Two crate walls of clear sheet, 5.6 to 6.35 mm thick, meet at a right angle and must be joined and parted by hand, without tools. Relative to the vertical corner axis, each wall's edge stops 0.5 mm short and its inner face lies 3 mm outward. Each outer face has a full-height groove 6 mm wide and 2 mm deep that starts 11 mm from the edge. Tray lips leave 350 mm of free height, and the joint should rest on the lower lip, whose top begins 0.5 mm outside the walls. A push may load the corner with 100 N. Away from the trays, the same joint must open to a straight line, so the walls can serve as a gate. It should be nearly clear. 600 are needed a year.

One polypropylene profile can be both clamp and hinge, because thin polypropylene bends again and again without cracking. It is extruded in a clarified grade and sawn to 342 mm, 8 mm less than the free height.

Two channels, 18 mm deep with 1.4 mm walls, slide over the edges from above. At 6.6 mm wide they leave 0.3 mm a side on 6 mm sheet and still pass the thickest. Friction would be a poor hold at that play, so each channel has a square-backed barb 2 mm high that hooks in the groove, 1.7 mm deep with 6 mm sheet centred in the channel, and at least 1.0 mm on the thinnest.

A 0.5 mm web joins the channels in a quarter circle of 6 mm radius. Opened straight, it is strained by 0.25 / 6, about 4%. It may keep some set, which does no harm. In tension, 100 N over 342 x 0.5 mm is only 0.6 MPa.

The model, in FreeCAD:

```python
"""Slide-on hinge. Two channels on a thin web, about the corner's axis. Each slides on freely; a square-backed barb hooks in the panel's groove."""

import FreeCAD as App
import Part
from FreeCAD import Vector

T = 6  # cast sheet, accepted from 5.6 to 6.35
KNUCKLE_R = 3
FOLD_GAP = 1
GROOVE_IN = 11
GROOVE_DEPTH = 2
LINK_L, JAW_L = 342, 18
JAW_T, JAW_PLAY, BARB_TIP, WEB_R, WEB_T = 1.4, 0.3, 1, 6, 0.5
LINK_FLOOR = JAW_PLAY - FOLD_GAP / 2
LINK_BACK = LINK_FLOOR + JAW_T

middle, gap = KNUCKLE_R + T / 2, T + 2 * JAW_PLAY
mouth = Vector(LINK_FLOOR - JAW_L, middle, 0)

slot = Part.makeBox(JAW_L, gap, LINK_L, mouth - Vector(0, gap / 2, 0))

barb_origin = Vector(-FOLD_GAP / 2 - GROOVE_IN - JAW_PLAY, middle + gap / 2, 0)
barb_points = [(0, 0), (-BARB_TIP - GROOVE_DEPTH, 0), (-BARB_TIP, -GROOVE_DEPTH), (0, -GROOVE_DEPTH), (0, 0)]
barb_wire = Part.makePolygon([barb_origin + Vector(x, y, 0) for x, y in barb_points])
barb = Part.Face(barb_wire).extrude(Vector(0, 0, LINK_L))

channel = Part.makeBox(JAW_L + JAW_T, gap + 2 * JAW_T, LINK_L, mouth - Vector(0, gap / 2 + JAW_T, 0))
back_edges = [
    e for e in channel.Edges
    if e.BoundBox.ZLength > LINK_L / 2 and e.BoundBox.XMin > LINK_FLOOR
]
channel = channel.makeFillet(JAW_T, back_edges).cut(slot).fuse(barb)

web_axis = Vector(LINK_BACK, LINK_BACK, 0)
web = Part.makeCylinder(WEB_R + WEB_T / 2, LINK_L, web_axis, Vector(0, 0, 1), 90).cut(
    Part.makeCylinder(WEB_R - WEB_T / 2, LINK_L, web_axis, Vector(0, 0, 1), 90)
)

result = web.multiFuse([channel, channel.mirror(Vector(0, 0, 0), Vector(1, -1, 0))]).removeSplitter()
Part.show(result)
```
